A toy quadcopter's eight limbs hinge on pins lying in open beds of a frame. This part closes the beds. Heights are from the pin plane, radii from the centre line.
- Pins: 1.5 × 8 mm, at radius 20.5, every 45°; frame top at 0.85.
- Stop face at 2.5 for four arms (at 45°, 135°…) and four legs (0°, 90°…). Each leg pushes up with about 100 N on landing, at radius 26 to 27. Each leg's spring bears on the same face at radius 17.
- Four 1.7 mm screws rise at radius 24, from 22.5° every 90°, into 3.4 mm canopy bosses ending at 2.9.
- Frame sockets, 1.9 mm: radius 22.8 at 67.5°, radius 20.5 at 247.5°.
- Frame deck underside at −5, edge radius 25 at −22.5° and 157.5°. Limbs must stay in with the screws out.
- Carry a 36 mm square board at 5.8, screwed through this part into the frame at 13.8 either side of centre, at 0° and 180°. Its corners are cut off by 8 mm, and a notch 2 mm wide in its edge, at x = 6.5, y = 18, takes a key.
- Hold foam, squeezed to 2 mm, on a cell whose top is at 2.
- Pass motor plugs 2.6 mm wide at the arms.
- Canopy inside: radius 27.5 at height 7.5.
- 100,000 a year.

The landing load decides the shape. Four legs push up near the edge of what would otherwise be a 1 mm plate, so a rim 4 mm high and 1.3 mm thick runs round it at radius 27.3 and carries the load to collars at the four screws. The reserve is small, and a drop test must confirm it.

It is injection moulded in ABS. Pads reach down to 0.85 over the pin ends and frame bosses, while the plate's underside at 2.5 is the stop for all eight limbs. Two dowels at unequal radii let it go on one way only.

Two hooks catch 0.5 mm under the deck with 0.4 mm of slack, so the screws take landings and the hooks only retain. Windows above the barbs let mould steel reach them without slides.

A bridge 6 mm wide, with its underside at 4, backs the foam. Notches 3 mm wide let the motor leads be laid in with their plugs on.

The model, in CadQuery:

```python
"""Hinge cover. Holds the pins down, stops the arms level and the legs splayed, and carries the board and the cell's pad"""

import math
import cadquery as cq

DRAFT, SHUT_OFF = 1.0, 3                # the second where steel shuts on steel
DIAGONALS = (45, 135, 225, 315)         # notches and arms
CANOPY_BOSS_D = 3.4
HINGE_R = 20.5
ROOT_W = 5
PLUG_WAY_W = 3
WALL = 1.0
DECK_Z = -5
SEAT_Z = 0.85
CHEEK_W = 10
COVER_Z, COVER_R, COVER_WINDOW_R, COVER_RIM_H, COVER_RIM_T, COVER_BAR_W = ROOT_W / 2, 27.3, 16.6, 4, 1.3, 6
BRIDGE_Z, LEAD_NOTCH_R = 4, 22.5
COVER_HOOK_TURN, COVER_HOOK_R, COVER_HOOK_W, COVER_HOOK_H, COVER_HOOK_GRIP = -22.5, 25, 3, 2.0, 0.5
COVER_HOOK_PLAY = 0.4                   # the screws take the landings, and the hooks stay slack
PAD_L, PAD_W = 3, 2
SCREW_CLEAR = 2.0
BOSS_D = 3.8
CUP_D = 6
SPIGOT_DEEP = 0.6
MOUNT_R, MOUNT_TURN = 24, 22.5          # the canopy's screws
DOWELS, DOWEL_D, DOWEL_L = ((22.8, 67.5), (20.5, 247.5)), 1.7, 2.5      # radius and turn; the cover goes on one way only
SCREW_COLLAR_H = 2.5
BOARD_T = 0.8
BOARD_Z = 5.8
BOARD_SCREWS, BOARD_RESTS = ((13.8, 0), (-13.8, 0)), ((8.5, 15.8), (-8.5, 15.8), (8.5, -15.8), (-8.5, -15.8))
BOARD_KEY = (6.5, 18)
BOARD_KEY_D = 1.6
BOARD_TOP = BOARD_Z + BOARD_T


def sin(angle):
    return math.sin(math.radians(angle))


def cos(angle):
    return math.cos(math.radians(angle))


def tan(angle):
    return math.tan(math.radians(angle))


def polar(r, angle):
    return r * cos(angle), r * sin(angle)


def level(z):
    return cq.Workplane("XY", origin=(0, 0, z))


def turned(body, angle):
    return body.rotate((0, 0, 0), (0, 0, 1), angle)


def prism(length, width, height, draft=DRAFT):
    """A drafted block of length by width at z = 0 that narrows over height, upward or downward."""
    less = 2 * abs(height) * tan(draft)
    return (
        cq.Workplane("XY")
        .rect(length, width)
        .workplane(offset=height)
        .rect(length - less, width - less)
        .loft(ruled=True)
    )


def cover_hook_window():
    """The window over the barb of a hook of the cover."""
    catch, top = DECK_Z - COVER_HOOK_PLAY, COVER_Z + WALL
    face = COVER_HOOK_R + 0.2
    return (
        cq.Workplane("XZ")
        .polyline([(COVER_HOOK_R - COVER_HOOK_GRIP, catch), (face, catch), (face + (top - catch) * tan(DRAFT / 2), top), (face - 1.2, top)])
        .close()
        .extrude(COVER_HOOK_W, both=True)
        .intersect(prism(6, COVER_HOOK_W, top - catch, -SHUT_OFF).translate((COVER_HOOK_R, 0, catch)))
    )


def cover_hook():
    """Latches under the frame's deck, so that limbs and springs stay in when the screws are out"""
    catch, barb, face = DECK_Z - COVER_HOOK_PLAY, COVER_HOOK_R - COVER_HOOK_GRIP, COVER_HOOK_R + 0.2
    foot = catch - COVER_HOOK_H
    return (
        cq.Workplane("XZ")
        .polyline([(barb, COVER_Z), (barb, catch - 0.3), (face + 0.2, foot), (face + WALL, foot), (face + WALL + (COVER_Z - foot) * tan(DRAFT / 2), COVER_Z)])
        .close()
        .extrude(COVER_HOOK_W, both=True)
        .intersect(prism(6, COVER_HOOK_W - 0.25, COVER_Z - foot, -SHUT_OFF).translate((COVER_HOOK_R, 0, foot)))
    )


top, span, dowels = COVER_Z + WALL, BOARD_SCREWS[0][0], [polar(*dowel) for dowel in DOWELS]
mounts = [polar(MOUNT_R, MOUNT_TURN + turn) for turn in (0, 90, 180, 270)]

cover = (
    level(COVER_Z)
    .circle(COVER_R)
    .circle(COVER_WINDOW_R)
    .extrude(WALL)
    .pushPoints([(COVER_WINDOW_R, 0), (-COVER_WINDOW_R, 0)])
    .rect(2 * (COVER_WINDOW_R - span + BOSS_D / 2), COVER_BAR_W)
    .extrude(WALL)
)

# notches into which the motors' leads are laid
notch = level(COVER_Z).box(LEAD_NOTCH_R, PLUG_WAY_W, WALL, centered=(False, True, False))
for angle in DIAGONALS:
    cover = cover.cut(turned(notch, angle))

# the bridge over the cell
bridge = (
    level(top)
    .box(2 * span, COVER_BAR_W, BRIDGE_Z + WALL - top, centered=(True, True, False))
    .cut(level(top).box(2 * span - BOSS_D, COVER_BAR_W, BRIDGE_Z - top, centered=(True, True, False)))
)
cover = cover.union(bridge)

# the rim carries the stops' loads to the screws
lean = COVER_RIM_H * tan(DRAFT)
rim = (
    cq.Workplane("XZ")
    .polyline([
        (COVER_R - COVER_RIM_T, top),
        (COVER_R, top),
        (COVER_R - lean, top + COVER_RIM_H),
        (COVER_R - COVER_RIM_T + lean, top + COVER_RIM_H),
    ])
    .close()
    .revolve(360, (0, 0, 0), (0, 1, 0))
)
cover = cover.union(rim)

# pads on the pins and on the frame's bosses
pad_y = (CHEEK_W - PAD_W - 0.4) / 2
pads = level(SEAT_Z).pushPoints([(HINGE_R, -pad_y), (HINGE_R, pad_y)]).rect(PAD_L, PAD_W).extrude(COVER_Z - SEAT_Z)
for i in range(8):
    cover = cover.union(turned(pads, 45 * i))
cover = (
    cover.copyWorkplane(level(SEAT_Z))
    .pushPoints(mounts)
    .circle(CUP_D / 2)
    .extrude(COVER_Z - SEAT_Z)
    .pushPoints([*BOARD_SCREWS, *dowels])
    .circle(BOSS_D / 2 - 0.1)
    .extrude(COVER_Z - SEAT_Z)
    .pushPoints(dowels)
    .circle(DOWEL_D / 2)
    .extrude(-DOWEL_L, taper=DRAFT)
    .faces("<Z")
    .edges()
    .chamfer(0.3)
)

for turn in (COVER_HOOK_TURN, COVER_HOOK_TURN + 180):
    cover = cover.union(turned(cover_hook(), turn)).cut(turned(cover_hook_window(), turn))

cover = (
    cover.copyWorkplane(level(top))
    .pushPoints(BOARD_SCREWS)
    .circle(BOSS_D / 2 - 0.1)
    .extrude(BOARD_Z - top)
    .pushPoints(BOARD_RESTS)
    .circle(0.8)
    .extrude(BOARD_Z - top)
    .pushPoints([BOARD_KEY])
    .circle((BOARD_KEY_D + 0.05) / 2)
    .extrude(BOARD_TOP - top + 0.4, taper=DRAFT / 2)
    .pushPoints(mounts)
    .circle(CUP_D / 2)
    .extrude(SCREW_COLLAR_H, taper=DRAFT)
)

# the countersinks' mouths also clear the rim for 1 mm above the collars
cover = (
    cover.copyWorkplane(level(top + SCREW_COLLAR_H))
    .pushPoints(mounts)
    .cboreHole(SCREW_CLEAR, CANOPY_BOSS_D + 0.3, SPIGOT_DEEP + SCREW_COLLAR_H)
    .pushPoints(mounts)
    .cskHole(CANOPY_BOSS_D + 0.3, CANOPY_BOSS_D + 0.9, 90, depth=1)
    .pushPoints(mounts)
    .circle(CANOPY_BOSS_D / 2 + 0.45)
    .cutBlind(1)
)
cover = cover.copyWorkplane(level(BOARD_Z)).pushPoints(BOARD_SCREWS).hole(SCREW_CLEAR)

result = cover
```
